Design one half of the bumper loop that keeps a lifting magnet's body and yoke feet off stacked steel. The origin is the magnet's centre at rail height, with x along the body. The body ends at x = 595 mm, and yoke feet stand out to y = ±235 mm within 85 mm of the middle. Four welded brackets hold this half, in saddles cut for a 26.9 mm round, centred at x = 170 and 510 mm and y = ±260 mm. The other half has the same shape, turned half a turn, and is welded on at x = 0. The loop must stay within x = 750 and y = ±310 mm. It takes knocks but no lifting load, and stands in the rain, so no water may collect in it. The yearly need is 120.

Two equal halves let a closed loop be made on an ordinary tube bender, with both joints on the long sides. The saddles ask for 26.9 mm round, and a welded ring of tube keeps rain out, so I take S235 tube with a 2.6 mm wall, which also welds readily to the brackets.

Each half is a U with two right-angle bends at 50 mm radius. The long legs lie at y = ±260 mm in the saddles, which leaves 11.6 mm between tube and yoke feet. The cross run lies at x = 653 mm, so the tube's outside stands 71 mm beyond the body's end and meets an obstacle first.

The ends stop 0.05 mm short of the middle, for the weld. A 3 mm hole in the underside, 40 mm from one end, lets hot air out while the loop is welded shut. Left open, it could draw in rain whenever the tube cools, and it is too small to drain well. So the hole in each half is closed with a spot of weld once the loop is cold, before painting.

The model, in OpenSCAD:

```openscad
// Rail half.

$fn = 96;

RAIL_L = 1332;
RAIL_W = 547;
RAIL_D = 26.9;
RAIL_WALL = 2.6;
RAIL_R = 50;
RAIL_GAP = 0.1;
VENT_D = 3;  // lets the air out when the loop is welded shut
VENT_X = 40;
RAIL_X = (RAIL_L - RAIL_D) / 2;
RAIL_Y = (RAIL_W - RAIL_D) / 2;

BEND_STEPS = 48;  // facets along each quarter bend
eps = 0.01;

// A round bar along the U of the rail, with both ends at x = start.
module bar(d, start) {
    bend_x = RAIL_X - RAIL_R;
    bend_y = RAIL_Y - RAIL_R;

    // Each section: centre of its bend in x and y, and its heading.
    sections = concat(
        [[start, -bend_y, 0]],
        [for (i = [0 : BEND_STEPS]) [bend_x, -bend_y, 90 * i / BEND_STEPS]],
        [for (i = [0 : BEND_STEPS]) [bend_x, bend_y, 90 + 90 * i / BEND_STEPS]],
        [[start, bend_y, 180]]
    );
    n = $fn;
    last = len(sections) - 1;

    points = [
        for (s = sections, j = [0 : n - 1])
            let (t = 360 * j / n, r = RAIL_R + d / 2 * cos(t))
                [s[0] + r * sin(s[2]), s[1] - r * cos(s[2]), d / 2 * sin(t)]
    ];
    sides = [
        for (i = [0 : last - 1], j = [0 : n - 1])
            let (k = (j + 1) % n)
                [i * n + j, i * n + k, (i + 1) * n + k, (i + 1) * n + j]
    ];
    ends = [
        [for (j = [0 : n - 1]) n - 1 - j],
        [for (j = [0 : n - 1]) last * n + j]
    ];

    polyhedron(points = points, faces = concat(sides, ends), convexity = 6);
}

module rail() {
    difference() {
        bar(RAIL_D, RAIL_GAP / 2);
        bar(RAIL_D - 2 * RAIL_WALL, RAIL_GAP / 2 - eps);
        translate([VENT_X, -RAIL_Y, -RAIL_D])
            cylinder(d = VENT_D, h = RAIL_D);
    }
}

rail();
```
